This link joins a robot arm's shoulder to its elbow and hides five 1.5 mm leads. Datum: the shoulder axis at the arm's middle plane. The shoulder's 80 mm barrel ends 6.8 mm beside that plane. From it stands a reducer 72 mm across, on which a 72 x 76 x 3 mm seal must run. Its output face lies 27.3 mm beside the plane, with a 57.8 mm pilot, six M4 threads and four 4 mm dowels on a 52 mm circle, and a 9 mm bore in its middle for the leads. Over the screws' heads goes a 66 mm cap with a gasket, held by three M2 screws on the same circle. At the other end, 145.8 mm along the arm and back on the middle plane, comes a 68 mm coupling with a 60 mm spigot, 7.7 mm long, and ten radial M2.5 threads. Either way the link takes 120 N m at its peak. It works in humid, splashed air; 20 a year.

The link must start beside the shoulder and swell back to the middle plane, hollow all the way. At 20 a year a sand casting in A356 gives that shape without costly tools; seats, faces and holes are then machined.

The cast walls are 3.6 mm; machining leaves 2 mm round the seal and 3.2 mm in the step at the elbow end. At the neck, 42 mm from the axis, the section is about 26 x 49 mm. 120 N m gives roughly 35 MPa in the arm's swing and 55 MPa sideways, taking it as a hollow ellipse. A 6 mm blend joins neck and hub.

Inside the hub a 3.5 mm web is screwed to the reducer, centred by its pilot. The dowel holes have 0.1 mm of play, so they don't fight the pilot. A 10 mm way lets the leads into the neck, and the web runs on into the neck's walls on both sides to carry side loads. The reducer's outer ring stands still while the link turns, and its face lies beneath the leads' way, 1.5 mm behind the output face. In a neck open to it, the leads would chafe on its edges and screw holes. So a 1.5 mm wall of the casting, 0.9 mm at the tip of the leads' slot, closes the neck off from the ring and clears it by 0.5 mm; it leaves the leads about 4 mm of height. The wall is cast 3 mm thick and thinned when the hub is bored. The sand core is printed, because its tongue in the leads' way is only 4 mm thick.

The elbow end is bored 60 mm, 8 mm deep, with countersunk radial holes in a shallow step outside, where a band can cover them.

The part in FreeCAD (millimetres):

```python
"""Upper arm."""

import math
import FreeCAD as App
import Part
from FreeCAD import Vector

SHELL_WALL = 3.6
REBATE = 6.8
REBATE_DEPTH = 0.8
RADIAL_AT = 3.6
RADIAL_SINK, OFF_PITCH, KNEE_ANGLE = 5.8, 4, 30  # two radial screws stand off their pitch, so that a mouth closes one way only
SEAM = 0.5
SEAT_L = 8
LIP_L = 2.5
LIP = 1.5
SHIELD_T = 2.5
WEB_T = 3.5
PILOT = 1
SLIP = 0.04
SEAL_W = 3
HUB_SEAL_Z = 3.5
LEDGE_T, WEB_BREAK = 2, 0.5  # the wall behind a hub's seal, and how far the neck's room passes the web
GUARD_T = 1.5  # the wall that keeps the leads off the reducer's fixed ring
CABLE_WAY, CAST_STOCK = 10, 1.5  # the leads' way from a hub's web into its neck, and the stock on a casting's machined faces
CAP_SEAT = 3.3
HUB_EDGE = 4
NECK_BLEND = 6

# The large joint cartridge, in the hub. Its levels count from the housing's front face toward the output.
SHELL, SEAT, RACE, REDUCER, OUT_CIRCLE, HUB, CAP = 80, 72, 58, 18, 52, 39, 66
OUTPUT = SHIELD_T + REDUCER
HUB_TOP = HUB - REBATE
SEAL = (SEAT + 4) / 2
DOWEL, FOUR_DOWELS = 4, (50, 70, 290, 310)  # they fit one way only, and take what torque the screws' grip doesn't
DOWEL_PLAY = 0.1  # bonded in the reducer's output, free in the link: the pilot centres, and nothing is pressed through the output bearing

# The medium joint cartridge, in the mouth
MOUTH_SHELL, MOUTH_SEAT, MOUTH_SCREWS = 68, 60, 12

UPPER_ARM_ROWS = ((10, 14, 35, 14, 34, .5, 3, 3), (10, 28, 35.5, 28, 29.5, .5, 3, 3), (9.5, 42, 36, 42, 24.5, .5, 2.6, 2.6), (6, 56, 36, 54, 24, .5, 2.3, 2.3),
                  (-3, 68, 36, 66, 26.5, .5, 2.1, 2.1), (-19, 79, 35.5, 78, 30.5, .5, 2, 2), (-31, 90, 35, 90, 33.3, .5, 2, 2), (-34, 103, 34.5, 103, 34, .5, 2, 2),
                  (-34, 121, 34, 121, 34, .5, 2, 2), (-34, 139, 34, 139, 34, .5, 2, 2))
PITCH = {2: 0.4}
CLEARANCE = {2.5: 2.9, 4: 4.5}
UP, DOWN = Vector(0, 0, 1), Vector(0, 0, -1)
SIDES = (-1, 1)

PITCH_FRAME = App.Placement(Vector(REBATE, 0, 0), App.Rotation(Vector(0, 1, 0), 90))  # a pitch joint's cartridge in its link; its x points down
MOUTH_FRAME = App.Placement(Vector(0, 0, UPPER_ARM_ROWS[-1][1] + REBATE), App.Rotation())  # z = 0 is the mouth's face, the shell lies below


def through(size, thickness):
    """The length of thread that clears a wall."""
    return thickness + 2.2 * PITCH[size]


def polar(r, degrees, z=0):
    return Vector(r * math.cos(math.radians(degrees)), r * math.sin(math.radians(degrees)), z)


def around(count, start=0):
    return [start + 360 * k / count for k in range(count)]


def placed(shape, frame):
    return shape.transformed(frame.toMatrix())


def spin(points, frame):
    """Revolves a section of (radius, z) corners about the frame's z."""
    corners = [Vector(a, 0, b) for a, b in points]
    face = Part.Face(Part.makePolygon(corners + corners[:1]))
    return placed(face.revolve(Vector(0, 0, 0), UP, 360), frame)


def rod(d, z0, z1, frame):
    return placed(Part.makeCylinder(d / 2, z1 - z0, Vector(0, 0, z0)), frame)


def hole(frame, at, along, d, depth, sink=0):
    """A hole as the tool leaves it; threads are plain, at their major diameter."""
    r = d / 2
    top = [(0, -0.5), (sink / 2, -0.5), (sink / 2, 0), (r, sink / 2 - r)] if sink else [(0, -0.5), (r, -0.5)]
    return spin([*top, (r, depth), (0, depth + 0.6 * r)], frame * App.Placement(at, App.Rotation(UP, along)))


def eased(rows, count):
    """Rows at even steps, on curves that pass through the given ones and never overshoot them."""
    steps = [max(math.dist(a[:2], b[:2]), math.dist(a[2:4], b[2:4])) for a, b in zip(rows, rows[1:])]
    rates = [[(v - u) / h for u, v in zip(a, b)] for a, b, h in zip(rows, rows[1:], steps)]
    slopes = [rates[0], *([2 * p * q / (p + q) if p * q > 0 else 0 for p, q in zip(a, b)] for a, b in zip(rates, rates[1:])), rates[-1]]
    out = []
    for i in range(count):
        s, k = i * sum(steps) / (count - 1), 0
        while k < len(steps) - 1 and s > steps[k]:
            s, k = s - steps[k], k + 1
        t, h = s / steps[k], steps[k]
        out.append([(1 + 2 * t) * (1 - t) ** 2 * a + t * (1 - t) ** 2 * h * p + t * t * (3 - 2 * t) * b + t * t * (t - 1) * h * q
                    for a, b, p, q in zip(rows[k], rows[k + 1], slopes[k], slopes[k + 1])])
    return out


def section(x0, z0, x1, z1, half, mid, full0, full1, count=14):
    """Points on the +y half of the section that spans from (x0, z0) to (x1, z1). It is widest at the share mid; full: 2 an ellipse, 4 nearly square."""
    a, b = Vector(x0, 0, z0), Vector(x1, 0, z1)
    centre, points = a + (b - a) * mid, []
    for k in range(count + 1):
        c, s = math.cos(math.pi * k / count), math.sin(math.pi * k / count)
        end, n = (a, full0) if c > 0 else (b, full1)
        r = (abs(c) ** n + s ** n) ** (-1 / n)
        points.append(centre + (end - centre) * (abs(c) * r) + Vector(0, half * s * r, 0))
    return points


def spline(points, start, end):
    """The cubic spline through points at the parameters 0, 1, 2..., with these derivatives at its ends."""
    n = len(points) - 1
    weights, parts = [0], [start]
    for k in range(1, n):
        w = 1 / (4 - weights[-1])
        parts.append(((points[k + 1] - points[k - 1]) * 3 - parts[-1]) * w)
        weights.append(w)
    slopes = [end]
    for w, part in zip(reversed(weights), reversed(parts)):
        slopes = [part - slopes[0] * w, *slopes]
    after = [p + m * (1 / 3) for p, m in zip(points, slopes)]
    before = [p - m * (1 / 3) for p, m in zip(points, slopes)]
    poles = [points[0], after[0], *[after[k] * 2 - before[k + 1] for k in range(1, n)], before[n], points[n]]
    curve = Part.BSplineCurve()
    curve.buildFromPolesMultsKnots(poles, [4] + [1] * (n - 1) + [4], [float(k) for k in range(n + 1)], False, 3)
    return curve.toShape()


def flowing(rows, wall=0, count=26):
    """The smooth solid through the rows; with a wall, the room inside it."""
    arcs, wires = [section(*row) for row in eased(rows, count)], []
    for i, arc in enumerate(arcs):
        ring = [Vector(arc[1].x, -arc[1].y, arc[1].z), *arc, Vector(arc[-2].x, -arc[-2].y, arc[-2].z)]
        middle, points = (arc[0] + arc[-1]) * 0.5, []
        for k, p in enumerate(arc):
            along = arcs[i + 1][k] - arcs[i - 1][k] if 0 < i < count - 1 else (arc[-1] - arc[0]).cross(Vector(0, 1, 0))
            normal = along.cross(ring[k + 2] - ring[k])
            normal.normalize()
            points.append(p + normal * math.copysign(wall, normal.dot(middle - p)))
        wires.append(Part.Wire([spline(points, Vector(0, points[1].y, 0), Vector(0, -points[-2].y, 0))]))
    side = Part.makeLoft(wires, False, False, False, 8).Faces[0]
    origin, across = Vector(0, 0, 0), Vector(0, 1, 0)
    ends = [Part.Face(Part.Wire([e, e.mirror(origin, across)])) for e in side.Edges if e.BoundBox.ZLength < 0.1]
    return Part.makeSolid(Part.Shell([side, side.mirror(origin, across), *ends]))


def radial_angles():
    """Where a mouth's radial screws stand. They leave a gap about 0 degrees, because in other links of the arm no driver would reach them there."""
    first, *between, last = (a for a in around(MOUTH_SCREWS, 180 / MOUTH_SCREWS) if KNEE_ANGLE <= a <= 360 - KNEE_ANGLE)
    return [first + OFF_PITCH, *between, last - OFF_PITCH]


def output_holes():
    return [hole(PITCH_FRAME, polar(OUT_CIRCLE / 2, a, OUTPUT + WEB_T), DOWN, CLEARANCE[4], WEB_T + PILOT + 0.3) for a in around(6, 30)]


def dowel_holes():
    """From the face that lies on the reducer's output, with a lead-in."""
    return [hole(PITCH_FRAME, polar(OUT_CIRCLE / 2, a, OUTPUT), UP, DOWEL + DOWEL_PLAY, WEB_T + 0.5, DOWEL + 0.5) for a in FOUR_DOWELS]


def mouth_holes():
    r = MOUTH_SHELL / 2 - REBATE_DEPTH
    return [hole(MOUTH_FRAME, polar(r, a, -RADIAL_AT), polar(-1, a), CLEARANCE[2.5], 4, RADIAL_SINK) for a in radial_angles()]


def seat_section():
    """What is bored out of a mouth: the seat, and a narrower bore that leaves a lip behind it. The coupling stops on the mouth's face, just short of the lip."""
    seat = MOUTH_SEAT / 2
    return [(0, 0), (seat + 0.4, 0), (seat, -0.4), (seat, -SEAT_L), (seat - LIP, -SEAT_L), (seat - LIP, -SEAT_L - LIP_L - 1), (0, -SEAT_L - LIP_L - 1)]


def shell_room(rows):
    """The cast room inside a link; it stops short of the seats, of the ledge behind the hub's seal, of the guard round the reducer's fixed ring and of the hub's web, and opens into the room under the cap."""
    back, guard = HUB_SEAL_Z + SEAL_W + LEDGE_T, OUTPUT - PILOT + GUARD_T
    room = flowing(rows, SHELL_WALL)
    room = room.cut(rod(MOUTH_SHELL + 2, -SEAT_L - LIP_L, 1, MOUTH_FRAME))
    room = room.fuse(rod(CAP - 4, OUTPUT, OUTPUT + WEB_T + WEB_BREAK, PITCH_FRAME))
    room = room.cut(spin([(0, 0), (SEAL + back, 0), (SEAL, back), (SEAL, guard), (0, guard)], PITCH_FRAME))
    # against the arm's side loads the web runs on into the neck's walls, on each side of the leads' way
    low = OUTPUT - PILOT - CAST_STOCK
    for s in SIDES:
        y = min(s * CABLE_WAY / 2, s * SHELL / 2)
        web = Part.makeBox(SEAT / 2, (SHELL - CABLE_WAY) / 2, HUB - low, Vector(-SEAT / 2, y, low))
        room = room.cut(placed(web, PITCH_FRAME))
    return room.cut(Part.makeBox(100, 100, 50 + OUT_CIRCLE / 2 + 3, Vector(-50, -50, -50)))


def hub_body():
    r, e = SHELL / 2, HUB_EDGE
    a, b, c = Vector(0, 0, SEAM), Vector(r, 0, SEAM), Vector(r, 0, HUB_TOP - e)
    d, f = Vector(r - e, 0, HUB_TOP), Vector(0, 0, HUB_TOP)
    middle = Vector(r - e + e * math.sqrt(0.5), 0, HUB_TOP - e + e * math.sqrt(0.5))
    edges = [Part.LineSegment(a, b), Part.LineSegment(b, c), Part.Arc(c, middle, d), Part.LineSegment(d, f), Part.LineSegment(f, a)]
    face = Part.Face(Part.Wire([edge.toShape() for edge in edges]))
    return placed(face.revolve(Vector(0, 0, 0), UP, 360), PITCH_FRAME)


def hub_bore_section():
    """The room round the reducer, with the seat for its seal and the pilot for its output."""
    ledge, pilot = HUB_SEAL_Z + SEAL_W, (RACE - 0.2 + SLIP) / 2
    return [(0, 0), (SEAL + 0.3, 0), (SEAL + 0.3, SEAM), (SEAL, SEAM + 0.3), (SEAL, ledge), (SEAT / 2 + 0.5, ledge), (SEAT / 2 + 0.5, OUTPUT - PILOT),
            (pilot, OUTPUT - PILOT), (pilot, OUTPUT), (0, OUTPUT)]


def cap_seat_section():
    return [(0, OUTPUT + WEB_T), (CAP / 2 - 2, OUTPUT + WEB_T), (CAP / 2 - 2, HUB_TOP - CAP_SEAT), (CAP / 2 + 0.25, HUB_TOP - CAP_SEAT),
            (CAP / 2 + 0.25, HUB_TOP + 1), (0, HUB_TOP + 1)]


def cable_slot():
    """The way through the web, from the centre tube to the neck."""
    x = -CAP / 2 + 3
    slot = Part.makeBox(4 - x, 8, WEB_T + 1.1, Vector(x, -4, OUTPUT - 0.1))  # no deeper, or its tip would pierce the guard
    slot = slot.makeFillet(3.9, [e for e in slot.Edges if e.BoundBox.ZLength > 1])
    return placed(slot, PITCH_FRAME)


def cap_taps():
    return [hole(PITCH_FRAME, polar(OUT_CIRCLE / 2, a, OUTPUT + WEB_T), DOWN, 2, through(2, WEB_T)) for a in around(3)]


def hub_and_neck(rows):
    part = flowing(rows).fuse(hub_body())
    # the edges where the neck leaves the hub
    joint = [e for e in part.Edges if e.BoundBox.ZMin > 0 and e.BoundBox.ZMax < 60]
    return part.makeFillet(NECK_BLEND, joint)


def hub_shell(rows):
    """A link that is screwed to a pitch joint's output and swells into a tube."""
    part = hub_and_neck(rows)
    part = part.fuse(rod(MOUTH_SHELL - 2 * REBATE_DEPTH, -REBATE - 1, 0, MOUTH_FRAME))
    part = part.cut(shell_room(rows))
    part = part.cut(spin(seat_section(), MOUTH_FRAME))
    part = part.cut(spin(hub_bore_section(), PITCH_FRAME))
    part = part.cut(spin(cap_seat_section(), PITCH_FRAME))
    part = part.cut(cable_slot())
    part = part.cut([*mouth_holes(), *output_holes(), *cap_taps(), *dowel_holes()])
    return part.removeSplitter()


result = hub_shell(UPPER_ARM_ROWS)
Part.show(result)
```
